- Carries a slot sensor that sees whether a wafer arm has been lowered. The sensor must reach out beyond the end of its bracket.
- Datum: the rear of two M3 threads in the bracket's flat top; x to the right, y to the rear.
- Bracket: 3 mm thick; the second thread is at y −8. Its top covers y −14.5 to 5.5 and ends at x −5.
- Sensor: stands on the part with its slot's centre at x −11.1, y −5. Its body is 7 wide and covers y −22.5 to 1.5.
- Two M2 screws hold the sensor at x −11.1, y −14.3 and −19.6. They reach 2 mm below its base.
- Load: a few grams and a light lead; indoor clean air.
- Quantity: 60 a year.

This is a flat shelf with almost no load, so a laser-cut piece of 5052 sheet does the job without a bend.

Its thickness is 2 mm, as far as the M2 screws reach. That gives five turns of 0.4 mm thread, and the tips end flush below. The sensor therefore needs no nuts.

The tongue under the sensor is 14 mm wide and 28 long, so the whole 7 × 24 mm body is supported. A tab to the right carries two 3.4 mm holes over the bracket's threads. Their clearance allows 0.2 mm of shift each way to centre the slot on the arm's flag. The tab stops short of the tongue's front end, because nothing needs holding there.

The part in CadQuery (millimetres):

```python
"""Sensor plate, drawn in the whole machine's coordinates: the brief's datum is at (27, -81.5, 129.5), and the axes point the same way."""

from math import cos, radians, sin
import cadquery as cq


def polar(radius, angle, *height):
    return (radius * cos(radians(angle)), radius * sin(radians(angle)), *height)


CLEARANCE = {2: 2.4, 2.5: 2.9, 3: 3.4, 4: 4.5, 5: 5.5, 6: 6.6}
STATIONS = (250, 10, 130)
FLAG_FINGER = (5.5, 170, 2.5)
FLAG_WAY, FLAG_BEND, FLAG_LEG = cq.Vector(*polar(1, -STATIONS[0])), cq.Vector(80, 33), 15  # at the front station the last leg lies along x
FINGER = FLAG_BEND + FLAG_WAY * (FLAG_LEG - FLAG_FINGER[0] / 2)
FINGER_AT = (cq.Location((0, 0, 0), (0, 0, 1), STATIONS[0]) * cq.Location(FINGER)).toTuple()[0]
SENSOR_PLATE, SENSOR_PLATE_Z = [(8, -105), (22, -105), (22, -94), (32, -94), (32, -77), (8, -77)], (129.5, 131.5)
SENSOR_SCREW_D = 2
SENSOR_SCREWS = [(FINGER_AT[0], FINGER_AT[1] - z) for z in (9.3, 14.6)]
SENSOR_PLATE_SCREW_D = 3
SENSOR_PLATE_SCREWS = [(27, y) for y in (-89.5, -81.5)]

result = (
    cq.Workplane("XY", origin=(0, 0, SENSOR_PLATE_Z[0]))
    .polyline(SENSOR_PLATE)
    .close()
    .extrude(SENSOR_PLATE_Z[1] - SENSOR_PLATE_Z[0])
    # Clearance holes
    .pushPoints(SENSOR_PLATE_SCREWS)
    .circle(CLEARANCE[SENSOR_PLATE_SCREW_D] / 2)
    .cutThruAll()
    # Tapped holes
    .pushPoints(SENSOR_SCREWS)
    .circle(SENSOR_SCREW_D / 2)
    .cutThruAll()
)
```
